Design the nozzle that holds one disposable tip on an eight-channel pipetting head. It grips and seals the tip, and carries air between the tip and a piston above. Heights are measured down from the underside of the cylinder block.

- **Block:** aluminium, with 4.3 mm through bores at 9 mm pitch. The piston stops 7 mm above the underside.
- **Tip:** polypropylene, bore 5.2 mm at the mouth, narrowing 0.07 mm per mm. Its mouth sits at 16 mm, with the nozzle 7 mm inside. Before pick-up it may stand 0.7 mm off centre.
- **Ejector:** a plate with 7 mm holes, each lined by a sleeve of 6 mm bore. Springs hold the plate's top face up against the nozzles, at 2 mm. The sleeve ends at 15 mm and moves down 5.5 mm to strip the tip, which must then be loose.

Seating pushes up with 15 N; stripping can pull down with as much. The nozzles are wiped with 70% ethanol. At eight per machine, that makes 2,400 a year.

The nozzle must seal a tapered tip, then let it go within a short ejector stroke. It is turned from stainless 316, which stands the ethanol wipes.

The taper matches the tip's 0.07 mm per mm. It starts 0.8 mm from the end at 4.81 mm, so at 7 mm depth it measures 5.24 mm in a 5.2 mm mouth: 0.04 mm of interference. When the sleeve has pushed the mouth to 2.5 mm from the end, the cone there is 4.93 mm and the tip drops. The 3.75 mm nose enters a tip standing 0.7 mm off centre.

The taper stops after 10 mm, at 5.45 mm. Carried on to the collar it would reach 6.2 mm and jam in the 6 mm sleeve.

A 7.5 mm collar, 2 mm thick, passes the seating thrust to the block and stops the ejector plate. The 4.26 mm spigot is bonded with retaining compound, which also seals the air. At 6 mm long, it ends 1 mm below the piston's lowest point. A 2 mm air way runs right through.

The model, in CadQuery:

```python
"""Cone. Its z runs up from the nozzle's lower end; the block's underside is at z = 23."""

import cadquery as cq

TAPER = 0.07
BORE_D = 4.3
CONE_D, CONE_TAPER_L, CONE_L, CONE_COLLAR, CONE_COLLAR_D = 4.75, 10, 23, 2, 7.5  # tip cone 200
CONE_NOSE_D, CONE_NOSE_L = 3.75, 0.8  # the nose finds a tip that stands 0.7 off centre
SPIGOT_L, AIR_D, BOND = 6, 2, 0.04  # BOND: play for the retaining compound


def turned(*profile):
    """A solid of revolution about z, from (radius, z) points."""
    return cq.Workplane("XZ").polyline(profile).close().revolve(360, (0, 0), (0, 1))


shank, collar, top = (CONE_D + TAPER * CONE_TAPER_L) / 2, CONE_L - CONE_COLLAR, CONE_L + SPIGOT_L
nose, spigot = (CONE_D + TAPER * CONE_NOSE_L) / 2, (BORE_D - BOND) / 2

result = turned(
    (AIR_D / 2, 0),
    (CONE_NOSE_D / 2, 0),
    (nose, CONE_NOSE_L),
    (shank, CONE_TAPER_L),
    (shank, collar),
    (CONE_COLLAR_D / 2, collar),
    (CONE_COLLAR_D / 2, CONE_L),
    (spigot, CONE_L),
    (spigot, top - 0.6),
    (spigot - 0.2, top),
    (AIR_D / 2, top),
)
```
